Low on the right side of a cleaning robot, an opening gives access to belts and a wheel. It needs a cover that staff can take off. Measure x outward from the centre plane, y rearward, z from the floor.

The opening runs from y −195 to 182 and is open below. Its top is at z 152 at y 15 and falls by 0.55° both ways; its upper corners have an 18 mm radius. The shells round it end at z 45. Their surface lies at x 271 at y 15 and draws in by 1.6° toward the front and 2° toward the rear. The cover should continue it.

Behind stands a 3 mm steel hanger with its outer face at x 255. It has an M5 thread at y −18, z 99, for a screw whose head is 16.5 mm across and 12.5 long. It also has two slots, 10 long and 7.2 high, at y −153 and 117, z 138.

Expect splashes, trolley knocks and 5 to 40 °C. 1,000 a year.

The visible face must follow the shells' two tapers, which suits a moulding. ABS takes knocks and detergent. The cover is a shallow tray with a 2.5 mm wall, open toward the robot and pulled straight out sideways. Its edges stand 1 mm inside the opening and lean by about 1° for the mould.

One screw holds it. A boss reaches in to the hanger at x 255, and its sunken bore, at least 17.4 mm wide, takes the screw's head almost to the face.

Two pegs, about 6.7 mm across, enter the slots. They carry and level the cover with some 0.5 mm of play in height, but leave it free lengthwise. Over 135 mm and 35 °C, ABS grows by 135 × 0.00008 × 35 = 0.4 mm, and each slot leaves 1.7 mm either way. The pegs are hollow, so that the face does not sink in front of them.

Three chevron slots go through the face.

The part in build123d (millimetres):

```python
"""Right skirt. Here x points to the robot's left, so this cover lies at negative x: the brief's x with its sign changed. It is drawn as the left one and mirrored."""

import math
from build123d import *

FRONT, REAR = -1, 1
SIDES = (1, -1)  # left, right
LOW = (Align.CENTER, Align.CENTER, Align.MIN)
CLEAR = {3: 3.4, 4: 4.5, 5: 5.5, 6: 6.6, 8: 9}  # clearance holes; a hole of a thread's own size is tapped
SEAM_Y = 15
SKIN_Z = (45, 340, 636)
SKIN_HALF_WIDTH = (271, 269, 256)
SKIN_REACH = {FRONT: (317, 313, 296), REAR: (280, 271, 248)}  # from the seam
SKIN_TAPER = {FRONT: 1.6, REAR: 2}
SKIN_CROWN_R = {FRONT: 2000, REAR: 1000}
SKIN_CORNER_R = {FRONT: 96, REAR: 108}
HEM_Z = 45
RIM_FALL = 0.55
SKIRT_Y, SKIRT_TOP, SKIRT_R, SKIRT_WALL, SKIRT_GAP = (-195, 182), 152, 18, 2.5, 1
SKIRT_LOCK, SKIRT_LOCK_D, SKIRT_PEG_Z, SKIRT_PEG_SPAN = (-18, 99), 18, 138, 270
CHEVRON_Y, CHEVRON_PITCH, CHEVRON_SIZE = 72, 12, (9, 22, 3)
SHEET = 3
HANGER_X = 252


def tan(angle):
    return math.tan(math.radians(angle))


def polar(radius, angle):
    return radius * math.cos(math.radians(angle)), radius * math.sin(math.radians(angle))


def corners(part, inside, where=lambda middle: True):
    """The edges at which a part's faces meet in an inside corner, or in an outside one; where: a test of an edge's middle."""
    solid, owners, found = part.solid(), {}, ShapeList()
    for face in solid.faces():
        for edge in face.edges().filter_by(lambda e: where(e @ 0.5)):
            owners.setdefault(edge, []).append(face)
    for edge, faces in owners.items():
        first, second = [face.normal_at(edge @ 0.5) for face in (faces[0], faces[-1])]
        if first.get_angle(second) > 25 and solid.is_inside(edge @ 0.5 + (first - second).normalized() * 0.08, 1e-4) == inside:
            found.append(edge)
    return found


def swell(sizes, z):
    """A size of the skin at height z, on a parabola through its three levels."""
    return sum(v * math.prod((z - b) / (a - b) for b in SKIN_Z if b != a) for v, a in zip(sizes, SKIN_Z))


def quarter(way, z, inset=0, nose=0):
    """The left edge of one half in plan, as a function of t: 0 the seam, 1 to 2 the corner, 3 the middle of the crown."""
    taper, crown, corner = SKIN_TAPER[way], SKIN_CROWN_R[way] - inset, SKIN_CORNER_R[way] - inset
    width, hub = swell(SKIN_HALF_WIDTH, z) - inset, swell(SKIN_REACH[way], z) - inset - nose - crown
    cy = hub + crown - corner
    for _ in range(6):
        cx = width - cy * tan(taper) - corner * math.hypot(1, tan(taper))
        cy = hub + math.sqrt((crown - corner) ** 2 - cx**2)
    blend = math.degrees(math.atan2(cy - hub, cx))

    def point(t):
        if t <= 1:
            y = t * (cy + polar(corner, taper)[1])
            x = width - y * tan(taper)
        elif t <= 2:
            x, y = (c + v for c, v in zip((cx, cy), polar(corner, taper + (t - 1) * (blend - taper))))
        else:
            x, y = (c + v for c, v in zip((0, hub), polar(crown, blend + (t - 2) * (90 - blend))))
        return x, SEAM_Y + way * y

    return point


def skin_at(way, z, x=None, y=None, inset=0, nose=0):
    """The skin's y at a given x, or its x at a given y."""
    edge, low, high = quarter(way, z, inset, nose), -0.2, 3
    for _ in range(40):
        px, py = edge(t := (low + high) / 2)
        low, high = (t, high) if (px > abs(x) if y is None else way * py < way * y) else (low, t)
    return py if y is None else px


def plan(ways, z, inset=0, nose=0, at=None):
    """The outline at height z of both halves, or of one that runs a little past the seam."""
    with BuildSketch(Plane.XY.offset(z if at is None else at)) as outline:
        with BuildLine():
            for way in ways:
                edge = quarter(way, z, inset, nose)
                start = edge(0 if len(ways) > 1 else -0.15)
                for s in SIDES:
                    a, b, c, d = [(s * x, y) for x, y in (start, edge(1), edge(1.5), edge(2))]
                    Line(a, b)
                    ThreePointArc(b, c, d)
                ThreePointArc(d, edge(3), edge(2))
            if len(ways) == 1:
                Line(a, start)
        make_face()
    return outline.sketch


def skirt_outline(inset=0, foot=0, x=0):
    with BuildSketch(Plane.YZ.offset(x)) as outline:
        (front, rear), top = SKIRT_Y, lambda y: SKIRT_TOP - inset - abs(y - SEAM_Y) * tan(RIM_FALL)
        Polygon((front + inset, foot), (rear - inset, foot), (rear - inset, top(rear)), (SEAM_Y, top(SEAM_Y)), (front + inset, top(front)), align=None)
        fillet([v for v in outline.vertices() if v.Y > foot + 1 and abs(v.X - SEAM_Y) > 1], SKIRT_R - inset)
    return outline.sketch


def skirt_form(wall):
    """The left skirt as a solid, one wall under its face and edges."""
    with BuildPart() as form:
        loft([skirt_outline(SKIRT_GAP + wall + lean, HEM_Z + wall + lean, SKIRT_BACK_X - wall + x) for x, lean in ((0, 0), (25, 0.4))], ruled=True)
        loft([plan([FRONT, REAR], z, wall) for z in (30, 100, 170)], mode=Mode.INTERSECT)
        if wall == SKIRT_WALL:  # inside corners of the skirt
            fillet(corners(form.part, inside=False, where=lambda at: at.X > SKIRT_BACK_X - wall + 1), wall / 2)
    return form.part


SKIRT_BACK_X = 259
SKIRT_PEGS = [(SKIRT_LOCK[0] + s * SKIRT_PEG_SPAN / 2, SKIRT_PEG_Z) for s in SIDES]


def make_left_skirt():
    face = skin_at(FRONT, SKIRT_LOCK[1], y=SKIRT_LOCK[0])
    seat = HANGER_X + SHEET
    with BuildPart() as skirt:
        add(skirt_form(0))
        add(skirt_form(SKIRT_WALL), mode=Mode.SUBTRACT)
        with Locations(Plane.YZ.offset(seat) * Location(SKIRT_LOCK)):
            Cone(SKIRT_LOCK_D / 2 + 1.8, SKIRT_LOCK_D / 2 + 2.3, face - seat - 1.5, align=LOW)
            Cylinder(CLEAR[5] / 2, 8, mode=Mode.SUBTRACT)
        fillet(corners(skirt.part, inside=True).sort_by(SortBy.LENGTH)[-1], SKIRT_WALL / 2)
        with Locations(Plane.YZ.offset(seat + SKIRT_WALL) * Location(SKIRT_LOCK)):
            Cone(SKIRT_LOCK_D / 2 - 0.3, SKIRT_LOCK_D / 2 + 0.2, face - seat, align=LOW, mode=Mode.SUBTRACT)
        for y, z in SKIRT_PEGS:
            length = skin_at(FRONT if y < SEAM_Y else REAR, z, y=y) - 1.5 - (HANGER_X - 1)
            with Locations(Plane.YZ.offset(HANGER_X - 1) * Location((y, z))):
                Cone(3.3, 3.6, length, align=LOW)
                Cone(2, 1.7, length - 1.5, align=LOW, mode=Mode.SUBTRACT)
        run, height, bar = CHEVRON_SIZE
        with BuildSketch(Plane.YZ.offset(face + 1)):
            with Locations(*[(CHEVRON_Y + k * CHEVRON_PITCH, SKIRT_LOCK[1]) for k in range(3)]):
                Polygon((0, 0), (run, -height / 2), (run + bar + 1, -height / 2), (bar + 1, 0), (run + bar + 1, height / 2), (run, height / 2), align=None)
        extrude(amount=-9, mode=Mode.SUBTRACT)
    return skirt.part


with BuildPart() as skirt:
    add(mirror(make_left_skirt(), Plane.YZ, mode=Mode.PRIVATE))

result = skirt.part
```
